This hub sits on the tail-rotor shaft of an unmanned helicopter and carries two blade grips, which turn on it to change pitch. Datum: the shaft's axis; z runs along the blades, both ways alike.

1. The shaft is 8 mm, with one flat 0.5 deep for an M4 set screw. A second set screw bears opposite.
2. Each grip's bearings have 6 mm bores. The first inner ring, 7.9 across, starts at z = 10.5. The last washer of the thrust bearing ends at z = 28.5.
3. An M4 screw with a washer closes each end and takes the blade's pull of 1.3 kN.
4. Pitch links pass 12 mm from the z axis.
5. Speed is 6,250 rpm and torque about 0.8 N m.
6. Chemical spray reaches it, and the bearings must still come off for service.

One per machine, 100 a year.

Thin stubs that carry bearings, in corrosive spray, point to a hard stainless steel. I turn the hub from 420 bar that is already hardened and tempered, so no heat treatment can bend the stubs afterwards.

The middle is a barrel 16 across. It leaves 4 mm of thread on each side of the 8.02 shaft bore for the set screws, and stays 4 mm clear of the links. It tapers down to a shoulder 7.6 across, which touches only the first bearing's inner ring.

Each stub is 6 mm and ends at z = 28.5, flush with the thrust bearing, so the washer clamps on both. The end thread is 8.5 deep. Round it the stub keeps 15.7 mm² of steel, and the blade's pull makes 1,300/15.7 = 83 MPa there. Small chamfers at the tips lead the bearings on.

The part in CadQuery (millimetres):

```python
"""Tail hub. z runs along the blades, x along the shaft."""

import cadquery as cq

PITCH = {3: 0.5, 4: 0.7, 5: 0.8, 6: 1, 8: 1.25, 10: 1, 12: 1, 16: 1}  # from M10 they are fine threads, for fittings
TAIL_SHAFT_D = 8
YOKE_W = 9
TAIL_LINK_T = 6
TAIL_GRIP_AT = YOKE_W / 2 + TAIL_LINK_T
TAIL_GRIP_BEARING = (6, 12, 4)
TAIL_STUB = 28.5


def turned(points):
    """Revolves a half section (radius, z) about z."""
    return cq.Workplane("XZ").polyline(points).close().revolve(360, (0, 0, 0), (0, 1, 0))


def tapped(top, d, depth):
    """Blind threads; the core hole runs three pitches deeper."""
    core = d - PITCH[d]
    end = top - depth - 3 * PITCH[d]
    return turned([
        (0, top),
        (d / 2, top),
        (d / 2, top - depth),
        (core / 2, top - depth),
        (core / 2, end),
        (0, end - 0.3 * core),
    ])


stub = TAIL_GRIP_BEARING[0] / 2
half = [(8, 6), (5, 9), (stub + 0.8, 9), (stub + 0.8, TAIL_GRIP_AT), (stub, TAIL_GRIP_AT), (stub, TAIL_STUB - 0.3), (stub - 0.3, TAIL_STUB), (0, TAIL_STUB)]
hub = turned([*[(r, -z) for r, z in half[::-1]], *half])

shaft_bore = cq.Workplane("YZ").circle((TAIL_SHAFT_D + 0.02) / 2).extrude(16, both=True)
screw_bore = cq.Workplane("XZ").circle(4 / 2).extrude(16, both=True)  # M4, a set screw from each side
thread = tapped(TAIL_STUB, 4, 8.5)

result = hub.cut(shaft_bore).cut(screw_bore).cut(thread).cut(thread.mirror("XY"))
```
